In a hobby servo this wheel takes the motor's drive at the first reduction, a little over 5:1. Heights in mm are from the deck under it.

- Motor pinion: 8 teeth, module 0.3, 20°, shift +0.45, 7.5 away, from -0.2 to 1.8.
- The wheel turns with a hardened steel pinion on the same axis. That pinion's lower end, from 0.2 to 1.2, has 11 teeth of module 0.3 (20°, shift +0.45), cut off at 3.3 mm diameter. It is fitted from above.
- Other gears turn above 1.5; the deck's hood leaves a radius of 6.58.
- 0.039 N m at stall, up to 4,000 rpm, quick reversals, greased.
- Low inertia matters; backlash near 0.05 mm.
- 30,000 a year.

Quick reversals at 4,000 rpm call for a light wheel, and the tooth load is small: 39 / 6.3 = 6 N. Aluminium 7075 carries that easily. The wheel is turned, its hole is broached and its teeth are hobbed, and it is hard anodised for wear.

It has 42 teeth, for 5.25:1. A shift of -0.45 balances the pinion's +0.45, so the centres stay at 0.3 x 50 / 2 = 7.5, and the tip radius of 6.47 clears the hood. At 0.9 mm thick it keeps 0.3 from the deck and from the gears above.

The teeth are cut 0.075 thinner than nominal. The coat gives 0.025 back and leaves 0.05 of backlash.

The hole is notched to match the pinion's end: once coated, it is 3.27 mm across for a 3.3 mm stub, and 0.005 tight on each flank. The pinion's teeth turn the wheel directly. A countersink on the upper face leads them in.

The hole leaves room for the coat, which would close a hole cut at 3.27 to 3.245 and make each flank 0.0175 tight. Every wall of the hole is set back by 0.0125, so that it is cut 3.295 across; the coat then brings it to the fit above.

The model, in FreeCAD:

```python
"""First wheel. Its lower face is z = 0, 0.3 above the deck; the levels in Teeth are from the servo's floor, where the deck is at 18.5."""

import math
import FreeCAD as App
import Part
from FreeCAD import Vector


class Teeth:
    """Involute spur teeth, and the levels between which they stand."""

    def __init__(self, module, count, shift, backlash, z0, z1, pressure_angle=20, addendum=1):
        self.module = module
        self.count = count
        self.shift = shift
        self.backlash = backlash
        self.z0 = z0
        self.z1 = z1
        self.pressure_angle = pressure_angle
        self.addendum = addendum

    @property
    def pitch_r(self):
        return self.module * self.count / 2

    @property
    def tip_r(self):
        return self.pitch_r + self.module * (self.addendum + self.shift)

    @property
    def root_r(self):
        return self.pitch_r - self.module * (1.25 - self.shift)

    @property
    def width(self):
        return self.z1 - self.z0


LIGHT_SHIFT = 0.45
COAT_GROWTH = 0.025
LIGHT_BACKLASH = 0.05
FIRST_WHEEL = Teeth(0.3, 42, -LIGHT_SHIFT, COAT_GROWTH + LIGHT_BACKLASH, 18.8, 19.7)
FIRST_PINION = Teeth(0.3, 11, LIGHT_SHIFT, 0, FIRST_WHEEL.z1, 21.4)
STUB_PRESS = 0.015
FLANK_PRESS = 0.005
ROOT_PLAY = 0.04
BREAK = 0.1
Z_AXIS = Vector(0, 0, 1)


def polar(radius, angle):
    return Vector(radius * math.cos(angle), radius * math.sin(angle), 0)


def half_tooth(teeth, radius):
    """Half the angle that a tooth covers at that radius."""
    pressure = math.radians(teeth.pressure_angle)
    thickness = teeth.module * (math.pi / 2 + 2 * teeth.shift * math.tan(pressure)) - teeth.backlash
    there = math.acos(min(1.0, teeth.pitch_r * math.cos(pressure) / radius))
    return thickness / (2 * teeth.pitch_r) + math.tan(pressure) - pressure - math.tan(there) + there


def tooth_gaps(teeth, z, turn=0):
    """The gaps between the teeth at level z; the first tooth lies at the angle turn from +X. Wheels have round roots."""
    base_r = teeth.pitch_r * math.cos(math.radians(teeth.pressure_angle))
    is_wheel = teeth.shift < 0
    foot_r = max(base_r, teeth.root_r + 0.4 * teeth.module) if is_wheel else base_r
    fillet_r = foot_r if is_wheel else teeth.root_r  # the hob rounds the pinions' roots too
    out_r = teeth.pitch_r + teeth.module * (1.2 + teeth.shift)
    middle_r = (foot_r + out_r) / 2

    def flank(radius, side):
        return polar(radius, side * (math.pi / teeth.count - half_tooth(teeth, radius)))

    edges = [Part.Arc(flank(fillet_r, 1), Vector(teeth.root_r, 0, 0), flank(fillet_r, -1)).toShape()]
    if foot_r > fillet_r:
        edges.append(Part.LineSegment(flank(fillet_r, -1), flank(foot_r, -1)).toShape())
    edges.append(Part.Arc(flank(foot_r, -1), flank(middle_r, -1), flank(out_r, -1)).toShape())
    tip = Vector(out_r + 2 * teeth.module, 0, 0)
    edges.append(Part.LineSegment(flank(out_r, -1), tip).toShape())
    edges.append(Part.LineSegment(tip, flank(out_r, 1)).toShape())
    edges.append(Part.Arc(flank(out_r, 1), flank(middle_r, 1), flank(foot_r, 1)).toShape())
    if foot_r > fillet_r:
        edges.append(Part.LineSegment(flank(foot_r, 1), flank(fillet_r, 1)).toShape())
    gap = Part.Face(Part.Wire(edges)).translated(Vector(0, 0, z))
    return [gap.rotated(Vector(0, 0, 0), Z_AXIS, turn + (180 + 360 * k) / teeth.count) for k in range(teeth.count)]


def notch_points(pinion):
    """The notched hole of a wheel, which grips its pinion's stub teeth on their tips and flanks; seven points a notch."""
    coat = COAT_GROWTH / 2  # every wall is cut back by what the hard anodising adds to it
    inner, outer = pinion.root_r + ROOT_PLAY + coat, pinion.pitch_r - STUB_PRESS + coat
    flank = [(r, half_tooth(pinion, r) + (coat - FLANK_PRESS) / r) for r in (inner, (inner + outer) / 2, outer)]
    steps = [(r, -a) for r, a in flank] + [(outer, 0)] + flank[::-1]
    return [polar(r, 2 * math.pi * k / pinion.count + a) for k in range(pinion.count) for r, a in steps]


def notched_hole(pinion):
    points = notch_points(pinion)
    edges = []
    for n in range(0, len(points), 7):
        edges.append(Part.LineSegment(points[n - 1], points[n]).toShape())
        for start in (n, n + 2, n + 4):
            edges.append(Part.Arc(*points[start:start + 3]).toShape())
    return Part.Face(Part.Wire(edges))


def stub_funnel(pinion, z, way):
    """The countersink at level z that leads a stub into its notched hole, upward (1) or downward (-1)."""
    mouth = pinion.pitch_r + BREAK
    return Part.makeCone(mouth, 0, mouth, Vector(0, 0, z), Vector(0, 0, way))


teeth = FIRST_WHEEL
its_pinion = FIRST_PINION
funnel = stub_funnel(FIRST_PINION, FIRST_WHEEL.width, -1)
up = Vector(0, 0, teeth.width)

gear = Part.makeCylinder(teeth.tip_r, teeth.width)
gear = gear.rotated(Vector(0, 0, 0), Z_AXIS, 180 / teeth.count)  # the seam lies in a gap, not on a tooth
gear = gear.cut(funnel)
gear = gear.cut(notched_hole(its_pinion).extrude(up))
gear = gear.cut([gap.extrude(up) for gap in tooth_gaps(teeth, 0)])

result = gear
Part.show(result)
```
